Each finger of an air gripper swings on one pin, and I'd like you to design it. Datum is the middle of the pin's length.

A fixed aluminium post sits in the middle, with a reamed 5.00 mm eye 17.7 mm long. On either side is a 2 mm aluminium plate with a reamed 3.00 mm hole. The plates' inner faces must stay at ±9 mm. An M3 screw 6 mm beside the pin pulls them together with about 175 N and has no spacer of its own. Nothing may stand out beyond the plates, and the pin must not wander out.

The finger swings through 43° and back, several times a minute, with 67 N across the pin, or 266 N if one finger jams. The hinge is greased and runs in a dry room. Make 2,000 a year.

The pin has two jobs: it is the bearing, and it is the spacer that the nearby screw pulls against. Shoulders do both. The middle is 4.95 mm in diameter and 18 mm long, so the plates stop at ±9 mm and the post keeps 0.3 mm of end play. The ends are 2.96 mm, a slip fit in the 3.00 mm holes, and finish flush at 22 mm overall. The shoulders also trap the pin between the plates, so it needs no clip or thread.

Stainless 303 turns easily and doesn't rust once the grease thins. It is turned from bar and parted off, then the second end is turned in a collet, which sets the length between shoulders.

In a jam each end carries 133 N on 6.9 mm², or 19 MPa. In use the bearing sees 0.8 MPa. The shoulders have only a 0.2 mm edge break, to keep their narrow ring wide enough to seat the plate.

CAD program (CadQuery, mm):

```python
"""Pivot pin. Its shoulders keep the side plates apart against the tie screw beside it, and shut it in between them."""

import cadquery as cq

EDGE = 0.3  # edge break and lead-in
SIDE_T = 2
JOURNAL_D = 4.95
SHOULDER_EDGE = 0.2
STUB_D = 2.96
FINGER_W = 18
CARRIER_W = FINGER_W + 2 * SIDE_T


journal = (
    cq.Workplane("XY")
    .circle(JOURNAL_D / 2)
    .extrude(FINGER_W / 2, both=True)
    .faces("<Z or >Z")
    .edges()
    .chamfer(SHOULDER_EDGE)
)
stub = (
    cq.Workplane("XY")
    .circle(STUB_D / 2)
    .extrude(CARRIER_W / 2, both=True)
    .faces("<Z or >Z")
    .edges()
    .chamfer(EDGE)
)

result = journal.union(stub)
```
